Brings compressed air from an upright tube into a bellows that lies flat, and holds both to a bridge inside a vacuum head. Datum: bridge top, z = 0, under the tube's axis; x points along the bellows.

- Tube: 6.35 mm outside, 2.95 bore, brazed in from above.
- Bellows axis at y = 0, z = -0.5. Its end fitting has a plug 4.26 mm across and 2.6 long, and butts at x = 6.2; brazed.
- The bridge has a trough for the bellows' line: 7 mm wide, 4.1 deep, closed at x = -4.3 by a round end.
- Two M3 button screws go down into posts at (-5.0, -7.2) and (0.5, 8.0); heads 1.65 high.
- Cover: underside at z = 8, wall about 11 mm behind the tube.
- Air up to 6.9 bar; thrust 105 N along -x.
- Leakage under 1e-9 mbar·L/s.
- 200 a year.

The bellows' axis lies half a millimetre below the bridge, so a flat block could not surround its plug. I add a keel 6.6 mm wide that hangs 3.8 mm into the trough and puts metal all round the bore.

Above the bridge the block is 5.8 mm thick, which leaves 0.55 mm between screw heads and cover. The tube's socket is 6.4 mm across and 4 mm deep. A 3 mm hole continues down to meet a 2.5 mm hole from the bellows' face, where a 4.3 mm recess takes the plug. Both holes are drilled from faces that later get brazed, so there are no plugs to leak, and 1.8 mm of floor remains under the upright hole, 1.15 mm under the recess.

The thrust acts almost in the joint's plane, so the screws see little tipping. The block is milled from 304L, which brazes well, with the keel's back corners rounded to suit the trough's end.

CAD program (OpenSCAD, mm):

```openscad
// Air block. The axes point as in the brief, but the origin is elsewhere:
// the tube's axis is at x = -43.68, y = 8.5, and the bridge's top at z = 42.5.

$fn = 96;

CLEAR_3 = 3.4;
EDGE = 0.3;
AXIS_X = 6.5;  // this program's origin, in the frame of POSTS and TUBE_X
SOCKET_D = 6.4;
SOCKET_L = 4;
TUBE_X = -38;
POSTS = [[-41.5, -8], [-39, 8]];
DECK_Z = 42.5;
STEM_Y = 8.5;
STEM_Z = 42;
DRIVE_ANGLE = asin(STEM_Y / (AXIS_X - TUBE_X));  // between the two frames; puts the tube at [TUBE_X, 0] in that of the posts
AIR_X = -STEM_Y / tan(DRIVE_ANGLE);
TROUGH_X = -48;
TROUGH_W = 7;
TROUGH_Z = 38.4;
AIR_BORE = 3;
BLOCK_FACE = -37.5;
BLOCK_TOP = 48.3;
BLOCK_OUTLINE = [[-53, -2, 3], [-44, -2, 3], [BLOCK_FACE, 4, 1], [BLOCK_FACE, 19.6, 2], [-46.5, 20.8, 3]];
PLUG_D = 4.3;
PLUG_L = 2.6;
eps = 0.01;

// The outward normal of the edge from p to q, on a counterclockwise outline.
function normal(p, q) = [q.y - p.y, p.x - q.x] / norm([q.x - p.x, q.y - p.y]);

// The arc of radius r at corner p, between edges with normals m and n.
function corner_arc(p, r, m, n) =
    let (
        centre = p - (m + n) * r / (1 + m * n),
        start = atan2(m.y, m.x),
        turn = acos(m * n),
        steps = ceil(turn * $fn / 360)
    )
    [for (k = [0 : steps]) centre + r * [cos(start + turn * k / steps), sin(start + turn * k / steps)]];

module bore(d, z0, z1, places = [[0, 0]]) {
    for (at = places)
        translate([at.x, at.y, z0])
            cylinder(d = d, h = z1 - z0);
}

module prism(z0, z1) {
    translate([0, 0, z0])
        linear_extrude(height = z1 - z0)
            children();
}

// A convex, counterclockwise polygon of [x, y, corner radius].
module rounded(corners) {
    count = len(corners);
    polygon([
        for (i = [0 : count - 1])
            let (
                before = corners[(i + count - 1) % count],
                here = corners[i],
                after = corners[(i + 1) % count]
            )
            each corner_arc([here.x, here.y], here[2], normal(before, here), normal(here, after))
    ]);
}

// The part of the air block that lies in the trough.
module block_keel() {
    near = STEM_Y - TROUGH_W / 2 + 0.2;
    far = STEM_Y + TROUGH_W / 2 - 0.2;
    back = TROUGH_X + 0.6;
    rounded([[back, near, 3.2], [BLOCK_FACE, near, EDGE], [BLOCK_FACE, far, EDGE], [back, far, 3.2]]);
}

module block() {
    difference() {
        union() {
            prism(DECK_Z, BLOCK_TOP) rounded(BLOCK_OUTLINE);
            prism(TROUGH_Z + EDGE, DECK_Z + eps) block_keel();
        }
        // screws, brought from the posts' frame into this one
        rotate([0, 0, -DRIVE_ANGLE])
            translate([-AXIS_X, 0, 0])
                bore(CLEAR_3, DECK_Z - eps, BLOCK_TOP + eps, POSTS);
        bore(SOCKET_D, BLOCK_TOP - SOCKET_L, BLOCK_TOP + eps, [[AIR_X, STEM_Y]]);
        bore(AIR_BORE, STEM_Z - AIR_BORE / 2, BLOCK_TOP + eps, [[AIR_X, STEM_Y]]);
        translate([0, STEM_Y, STEM_Z])
            rotate([0, 90, 0]) {
                bore(AIR_BORE - 0.5, AIR_X, BLOCK_FACE + eps);
                bore(PLUG_D, BLOCK_FACE - PLUG_L - 0.2, BLOCK_FACE + eps);
            }
    }
}

block();
```
